This is the base of a ballast release under a flooded underwater vehicle: it bridges two frame clamps 300 mm apart and holds a latch, its magnet and the guides of a 6.6 kg drop weight. Taking the latch's 6 mm cross pivot as datum, the clamps' faces lie 67 mm forward and 233 aft, with M6 screws 15 mm each side and 6 up; two 8 mm guide pins stand 14 mm aft and two M8 stop screws 125 aft, all 26 mm each side; and the magnet (one M5, 153 aft) and a fork (two M5, 192 aft, 9 each side) hang from a face 9 mm below. A housing passes 25 mm above the pivot, the 10 mm thick latch swings its heel up through the body within 50 mm of the pivot, lifts reach 2 g, and two bodies a year are needed.

It sits in salt water beside a holding magnet, so it should neither rust nor draw the magnet's field. Acetal does neither, and the latch runs on it without grease.

The load is light. About 150 N at mid-span gives 150 x 300 / 4 = 11 N m, under 2 MPa in a section 30 mm deep, even beside the slot. A sawn block of 300 x 70 x 30 mm is enough, and its top stays 4 mm below the housing.

A through slot, 79 mm long and 10.6 wide, guides the latch with 0.3 mm on each side and takes its heel as it swings up. The pivot hole crosses the full 70 mm width, so the pin is held on both sides of the slot.

Guide-pin holes are reamed. Screws for magnet and fork are sunk into the top, clear of the housing. The end threads are 18 mm deep, three diameters, because they are cut in plastic.

The part in build123d (millimetres):

```python
"""Release body."""

from collections import namedtuple
from math import radians, tan
from build123d import *

Drilling = namedtuple("Drilling", "at out d depth tap tap_depth sink ream", defaults=(0, 0, 0, False))
Pocket = namedtuple("Pocket", "x y length width r floor")
PORT_THREAD, POWER_THREAD = 11.11, 19.05  # 7/16-20 and 3/4-16 UNF, the studs of wet-mate bulkhead connectors
PITCH = {3: 0.5, 4: 0.7, 5: 0.8, 6: 1, 8: 1.25, 10: 1.5, 12: 1.75, 24: 1.5, PORT_THREAD: 1.27, POWER_THREAD: 1.588}
TAP_DRILL = {3: 2.5, 4: 3.3, 5: 4.2, 6: 5, 8: 6.8, 10: 8.5, 12: 10.2, 24: 22.5, PORT_THREAD: 9.9, POWER_THREAD: 17.5}
CLEAR = {3: 3.4, 4: 4.5, 5: 5.5, 6: 6.6, 8: 9, 10: 11, 12: 13}
SUNK_HEAD = 2.24
DRILL_POINT = 118
AFT, FORE, STARBOARD, PORT, UP, DOWN = (1, 0, 0), (-1, 0, 0), (0, 1, 0), (0, -1, 0), (0, 0, 1), (0, 0, -1)
SIDES = (-1, 1)
ON_BASE = (Align.CENTER, Align.CENTER, Align.MIN)


def tapped(at, out, size, depth):
    """A tapped hole, drilled three pitches deeper than its thread."""
    return Drilling(at, out, TAP_DRILL[size], depth + 3 * PITCH[size], size, depth)


def tapped_through(at, out, size, thickness):
    return tapped(at, out, size, thickness + 2 * PITCH[size])


HULL_R = 225
SADDLE_X = [(360, 560), (790, 1110), (1350, 1670), (1880, 2040, 2240)]
SADDLE_T = 20
SADDLE_HOLE_Y, SADDLE_HOLE_Z = 15, 129
PIVOT_X = 1427
PIVOT_Z = -135
PIVOT_D = 6
LATCH_SLOT = (-57, 22, 10.6)
MAGNET_X = 153
RELEASE_X = (SADDLE_X[2][0] + SADDLE_T / 2 - PIVOT_X, SADDLE_X[2][1] - SADDLE_T / 2 - PIVOT_X)
RELEASE_W, RELEASE_Z = 70, (-9, 21)
HOOK_Z = -29
LATCH_BACK = -49
ROLLER_D = 14
HANGER, TIE_PIN = ((x, HOOK_Z + ROLLER_D / 2) for x in (55, 99))  # both pass aft of the hanging latch as the weight is lifted in
WEIGHT_L = 120
GUIDE_X = 14
GUIDE_Y = 26
GUIDE_D = 8
STOP_X = HANGER[0] + WEIGHT_L / 2 + 10  # two screw heads keep the latch from shutting on a weight that is off its pins
FORK_X = 192
FORK_Y = (-16, 64)
SAFING_X = 184
SAFING_D = 8
SAFING_Z = LATCH_BACK - SAFING_D / 2
LAUNCH_X = 198
LAUNCH_Z = SAFING_Z - 0.4
PIN_SWITCH_Y = 50
PIN_SWITCH = (10, 37)
FORK_HOLES = [*[tapped((0, s * 9, 0), UP, 5, 12) for s in SIDES],
              Drilling((SAFING_X - FORK_X, FORK_Y[1], SAFING_Z - RELEASE_Z[0]), STARBOARD, SAFING_D + 0.1, FORK_Y[1] - FORK_Y[0] + 1, sink=16),
              Drilling((LAUNCH_X - FORK_X, FORK_Y[0], LAUNCH_Z - RELEASE_Z[0]), PORT, SAFING_D + 0.1, FORK_Y[1] - FORK_Y[0] + 1, sink=9),
              tapped((SAFING_X - FORK_X, PIN_SWITCH_Y, 0), UP, PIN_SWITCH[0], PIN_SWITCH[1] + 2.5)]
RELEASE_SCREWS = [Drilling((x, y, RELEASE_Z[1]), UP, CLEAR[5], 32, sink=5 * SUNK_HEAD) for x, y in ((MAGNET_X, 0), *[(FORK_X, hole.at[1]) for hole in FORK_HOLES[:2]])]
STOP_HOLES = [tapped_through((STOP_X, s * GUIDE_Y, RELEASE_Z[0]), DOWN, 8, RELEASE_Z[1] - RELEASE_Z[0]) for s in SIDES]
RELEASE_HOLES = [Drilling((0, RELEASE_W / 2, 0), STARBOARD, PIVOT_D, RELEASE_W + 1), *RELEASE_SCREWS, *STOP_HOLES,
                 *[Drilling((GUIDE_X, s * GUIDE_Y, RELEASE_Z[0]), DOWN, GUIDE_D, 33, ream=True) for s in SIDES],
                 *[tapped((x, s * SADDLE_HOLE_Y, -SADDLE_HOLE_Z - PIVOT_Z), out, 6, 18) for x, out in zip(RELEASE_X, (FORE, AFT)) for s in SIDES]]


def facing(at, out, across=None):
    """The place whose z axis points along out."""
    return Plane(origin=at, z_dir=out, x_dir=across).location


def disc(d, z0, z1, mode=Mode.ADD):
    with Locations((0, 0, min(z0, z1))):
        Cylinder(d / 2, abs(z1 - z0), align=ON_BASE, mode=mode)


def slab(x, y, z, mode=Mode.ADD):
    """A box between two values on each axis."""
    with Locations((min(x), min(y), min(z))):
        Box(*(abs(b - a) for a, b in (x, y, z)), align=Align.MIN, mode=mode)


def lathe_cut(*points, mode=Mode.ADD):
    """Revolves an outline of (diameter, z) about z."""
    with BuildSketch(Plane.XZ, mode=Mode.PRIVATE) as outline:
        Polygon(*[(d / 2, z) for d, z in points], align=None)
    revolve(outline.sketch.faces(), Axis.Z, mode=mode)


def drill(holes):
    for hole in holes:
        with BuildPart(mode=Mode.PRIVATE) as cutter:
            lathe_cut((0, 2), (hole.d, 2), (hole.d, -hole.depth), (0, -hole.depth - hole.d / 2 / tan(radians(DRILL_POINT / 2))))
            if hole.tap:
                disc(hole.tap, -hole.tap_depth, 2)
            if hole.sink:
                lathe_cut((0, 0), (hole.sink, 0), (0, -hole.sink / 2))
        add(facing(hole.at, hole.out) * cutter.part, mode=Mode.SUBTRACT)


def mill_pockets(pockets):
    for p in pockets:
        with BuildSketch(Plane.XY.offset(p.floor), mode=Mode.PRIVATE) as outline:
            with Locations((p.x, p.y)):
                if p.length == 2 * p.r:
                    Circle(p.r)
                elif p.width == 2 * p.r:
                    SlotOverall(p.length, p.width)
                else:
                    RectangleRounded(p.length, p.width, p.r)
        extrude(outline.sketch, 2 * HULL_R, mode=Mode.SUBTRACT)


front, back, width = LATCH_SLOT
with BuildPart() as piece:
    slab(RELEASE_X, (-RELEASE_W / 2, RELEASE_W / 2), RELEASE_Z)
    mill_pockets([Pocket((front + back) / 2, 0, back - front, width, width / 2, RELEASE_Z[0])])
    drill(RELEASE_HOLES)

result = piece.part
```
